This piece covers a binder's ring mechanism, fixes it to the cover and is its only spring. Datum: middle of the piece on the cover's face, y lengthwise, z up.

Inside lie two steel plates, 1.3 mm thick and 252 mm long, meeting at x = 0. Their round outer edges, at z = 2.2, bear over y = ±100 only. Across these edges they measure 19.60 mm shut, sloping 7.5° down to the middle, and 19.75 mm flat. Squeeze them with about 530 N when shut, stop them 9° above flat (housing unsprung), and keep them from dropping out. Tabs on the plates' inner edges, 16 to 24 mm and 84 to 92 mm either side of y = 0, rise to z = 5.3 at x = ±1 when the plates are at that stop.

At y = ±40 and ±120, 3 mm ring wires rise square from the plates, 5.7 mm either side of the middle. They bend outward just above and swing 16.5° with the plates. Two 3.6 mm rivets hold the piece at y = ±139. Paper rests 7.6 mm up. Indoor handling, 10,000 openings, 500,000 a year.

A shallow arch can be cover and spring in one. I use C45 strip, 0.35 mm thick, cold-rolled to about 600 MPa yield and nickel plated. The rims are 19.3 mm apart inside, so the plates spread each by 0.15 mm shut and 0.22 mm flat. I estimate 530 N shut and, when flat, 500 MPa in the plain arch; both need testing.

The arch is 20 mm wide and, with the rib along its crown, 6 mm high, below the paper. The rib is there for the plates' tabs, which would hit a plain arch; it clears them by about 0.1 mm. Four dimples reach down to stop the plates. Eight slots, 5.2 x 4 mm, let the wires swing. Each end is pressed down into a seat with a sloping wall, so the rivet clamps straight onto the cover. Six cross beads are only 0.3 mm deep, so that they bend with the arch.

Dies form the strip, then pierce it. The lips leave the press straight, and are rolled 45° under the plates once these are in.

The part in CadQuery (millimetres):

```python
"""Housing. The arch is the toggle's spring. Its lips leave the press straight, and are closed under the plates."""

from math import asin, cos, degrees, radians, sin, sqrt, tan
import cadquery as cq

RIVET_PITCH, RIVET_HOLE = 278, 3.8
HOUSING_L, HOUSING_W = 289, 20
STRIP = 0.35
RIM_R, RIM_Z, CROWN = 0.8, 2.2, 3  # inside of the rims, and the arch's rise above them
LIP_TURN, LIP_L = 45, 266  # turned under the plates, the lips stand on the cover
RIB_R, RIB_H, BLEND = 3.5, 0.4, 1  # rib along the crown
SEAT_R, SEAT_WALL = 4.2, 48  # a rivet seat's floor, and its wall's slope
NOSE_W, NOSE_L, NOTCH = 19, 292, 0.6  # the rounded ends, before they are cropped and notched
BEAD_OFFSET, BEAD_R, BEAD_ARC = 8, 3, 33  # cross beads beside the rings
BEAD_DEPTH = 0.3  # shallow, so that they bend with the arch
DIMPLE_R = 5.5  # in the crown under each ring; its underside is the open stop
SLOT_X, SLOT_L, SLOT_W = 6.2, 5.2, 4
PLATE = 1.3
TILT, OPEN_TILT = 7.5, 9  # below and above dead centre; sprung, the crown sinks 0.3 and stops them at 7 above
PRELOAD = 0.15  # with the rings closed, each rim is sprung outward by this from where it is drawn
RING_PITCH = 80
RIVET_YS = (-RIVET_PITCH / 2, RIVET_PITCH / 2)
RING_YS = [k * RING_PITCH for k in (-1.5, -0.5, 0.5, 1.5)]
BEAD_YS = [y + side * BEAD_OFFSET for y in RING_YS for side in (-1, 1)][1:-1]
RIM_X = HOUSING_W / 2 - STRIP - RIM_R
ARCH_R = (RIM_X**2 + CROWN**2 - RIM_R**2) / (2 * (CROWN - RIM_R))
ARCH_Z = RIM_Z + CROWN - ARCH_R
EDGE_R = PLATE / 2
PIVOT_X = RIM_X + RIM_R + PRELOAD - EDGE_R  # centre of a plate's outer edge
SPAN = (PIVOT_X - EDGE_R) / cos(radians(TILT))  # from there to the centre of its inner edge
DIMPLE_Z = RIM_Z + SPAN * sin(radians(OPEN_TILT)) + sqrt((DIMPLE_R + STRIP + EDGE_R) ** 2 - EDGE_R**2)


def polar(length, angle):
    return cq.Vector(length * cos(radians(angle)), length * sin(radians(angle)))


def seat(skin):
    """The room above a rivet seat: a sloping wall round the rivet, open toward the end."""
    floor = SEAT_R + (STRIP - skin) * tan(radians(SEAT_WALL / 2))
    corner = cq.Vector(floor, skin)
    top = corner + polar(HOUSING_W / 2, SEAT_WALL)
    setback = (BLEND + STRIP - skin) * tan(radians(SEAT_WALL / 2))  # of the fillet between floor and wall
    wall = (
        cq.Workplane("XZ")
        .moveTo(0, skin)
        .lineTo(floor - setback, skin)
        .tangentArcPoint(corner + polar(setback, SEAT_WALL), relative=False)
        .lineTo(top.x, top.y)
        .lineTo(0, top.y)
        .close()
    )
    room = wall.revolve(180, (0, 0, 0), (0, 1, 0))
    side = wall.toPending().extrude(HOUSING_W)
    return room.union(side).union(side.mirror("YZ"))


def bead(skin):
    """The room in a cross bead, which follows the arch."""
    r = BEAD_R + STRIP - skin
    height = ARCH_R + STRIP + BEAD_R - BEAD_DEPTH
    room = (
        cq.Workplane("YZ")
        .moveTo(0, height)
        .circle(r)
        .revolve(BEAD_ARC, (0, 0, 0), (1, 0, 0))
        .rotate((0, 0, 0), (0, 1, 0), -BEAD_ARC / 2)
    )
    end = (
        cq.Workplane("YZ", origin=(0, 0, height))
        .sphere(r, angle1=0)
        .rotate((0, 0, 0), (0, 1, 0), BEAD_ARC / 2)
    )
    return room.union(end).union(end.mirror("YZ"))


def across(ys):
    """Picks the edges round the beads or dimples at ys, but not those along the arch or inside a bead."""
    return lambda e: e.BoundingBox().xlen > BEAD_DEPTH and any(
        abs(e.Center().y - y) < BEAD_OFFSET / 2 for y in ys
    )


def arch(skin, length):
    """All that lies under the housing's underside (skin = 0) or its top (skin = STRIP)."""
    rim = RIM_R + skin
    shoulder = cq.Vector(RIM_X, RIM_Z) + polar(rim, 90 - degrees(asin(RIM_X / (ARCH_R - RIM_R))))

    # the blend between arch and rib, from the centres of the three arcs
    arch_centre = cq.Vector(0, ARCH_Z)
    rib_centre = cq.Vector(0, RIM_Z + CROWN + RIB_H - RIB_R)
    to_arch, to_rib = ARCH_R + 2 * BLEND, RIB_R + 2 * BLEND
    rise = rib_centre.y - ARCH_Z
    up = (to_arch**2 - to_rib**2 + rise**2) / (2 * rise)
    blend_centre = cq.Vector(sqrt(to_arch**2 - up**2), ARCH_Z + up)
    blend_foot = arch_centre + (blend_centre - arch_centre) * ((ARCH_R + skin) / to_arch)
    blend_head = rib_centre + (blend_centre - rib_centre) * ((RIB_R + skin) / to_rib)

    right = [shoulder, blend_foot, blend_head]
    left = [cq.Vector(-p.x, p.y) for p in reversed(right)]
    section = (
        cq.Workplane("XZ", origin=(0, length / 2, 0))
        .moveTo(-RIM_X - rim, -RIB_R)
        .lineTo(RIM_X + rim, -RIB_R)
        .lineTo(RIM_X + rim, RIM_Z)
    )
    for point in right + left + [cq.Vector(-RIM_X - rim, RIM_Z)]:
        section = section.tangentArcPoint(point, relative=False)
    form = section.close().extrude(length)

    room = seat(skin)
    form = form.cut(room.translate((0, RIVET_YS[0], 0)))
    form = form.cut(room.rotate((0, 0, 0), (0, 0, 1), 180).translate((0, RIVET_YS[1], 0)))
    form = (
        form.edges()
        .filter(
            lambda e: e.BoundingBox().zmin > RIM_Z
            and RING_YS[-1] < abs(e.Center().y) < length / 2 - BLEND
        )
        .fillet(BLEND + skin)
    )

    room = bead(skin)
    for y in BEAD_YS:
        form = form.cut(room.translate((0, y, ARCH_Z)))
    form = form.edges().filter(across(BEAD_YS)).fillet(BLEND + skin)

    dimples = (
        cq.Workplane("YZ", origin=(0, 0, DIMPLE_Z))
        .pushPoints([(y, 0) for y in RING_YS])
        .sphere(DIMPLE_R + STRIP - skin)
    )
    form = form.cut(dimples)
    return form.edges().filter(across(RING_YS)).fillet(BLEND + skin)


closed = True

housing = arch(STRIP, NOSE_L).cut(arch(0, NOSE_L))
housing = housing.cut(
    cq.Workplane("XY", origin=(0, 0, RIM_Z))
    .rarray(HOUSING_W, 1, 2, 1)
    .rect(2 * (RIM_R + STRIP), 2 * HOUSING_L)
    .extrude(-HOUSING_W)
)
housing = housing.cut(
    cq.Workplane("XY")
    .rarray(2 * SLOT_X, RING_PITCH, 2, len(RING_YS))
    .slot2D(SLOT_L, SLOT_W)
    .extrude(HOUSING_W)
)

lip = (RIM_Z - (RIM_R + STRIP) * sin(radians(LIP_TURN))) / cos(radians(LIP_TURN))
lip_plane = cq.Workplane("XZ", origin=(0, LIP_L / 2, 0))
if closed:
    rim_centre = cq.Vector(RIM_X, RIM_Z)
    inner = rim_centre + polar(RIM_R, -LIP_TURN)
    outer = rim_centre + polar(RIM_R + STRIP, -LIP_TURN)
    along = polar(lip, -90 - LIP_TURN)
    lip_section = (
        lip_plane.moveTo(RIM_X + RIM_R, RIM_Z)
        .threePointArc(rim_centre + polar(RIM_R, -LIP_TURN / 2), inner)
        .lineTo((inner + along).x, (inner + along).y)
        .lineTo((outer + along).x, (outer + along).y)
        .lineTo(outer.x, outer.y)
        .threePointArc(
            rim_centre + polar(RIM_R + STRIP, -LIP_TURN / 2),
            cq.Vector(RIM_X + RIM_R + STRIP, RIM_Z),
        )
        .close()
    )
else:
    r = RIM_R + STRIP / 2
    lip_section = (
        lip_plane.moveTo(RIM_X + RIM_R, RIM_Z)
        .hLine(STRIP)
        .vLine(-r * radians(LIP_TURN) - lip)
        .hLine(-STRIP)
        .close()
    )
lip_strip = lip_section.extrude(LIP_L)
housing = housing.union(lip_strip).union(lip_strip.mirror("YZ"))

outline = (
    cq.Workplane("XY", origin=(0, 0, -HOUSING_W))
    .slot2D(NOSE_L, NOSE_W, 90)
    .extrude(2 * HOUSING_W)
    .union(cq.Workplane("XY").box(2 * HOUSING_W, LIP_L, 2 * HOUSING_W))
    .intersect(cq.Workplane("XY").box(2 * HOUSING_W, HOUSING_L, 2 * HOUSING_W))
)
notches = (
    cq.Workplane("XY", origin=(0, 0, -HOUSING_W))
    .pushPoints([(0, -HOUSING_L / 2), (0, HOUSING_L / 2)])
    .ellipse(SEAT_R, NOTCH)
    .extrude(2 * HOUSING_W)
)
rivet_holes = (
    cq.Workplane("XY", origin=(0, 0, -HOUSING_W))
    .pushPoints([(0, y) for y in RIVET_YS])
    .circle(RIVET_HOLE / 2)
    .extrude(2 * HOUSING_W)
)

result = housing.intersect(outline).cut(notches).cut(rivet_holes)
```
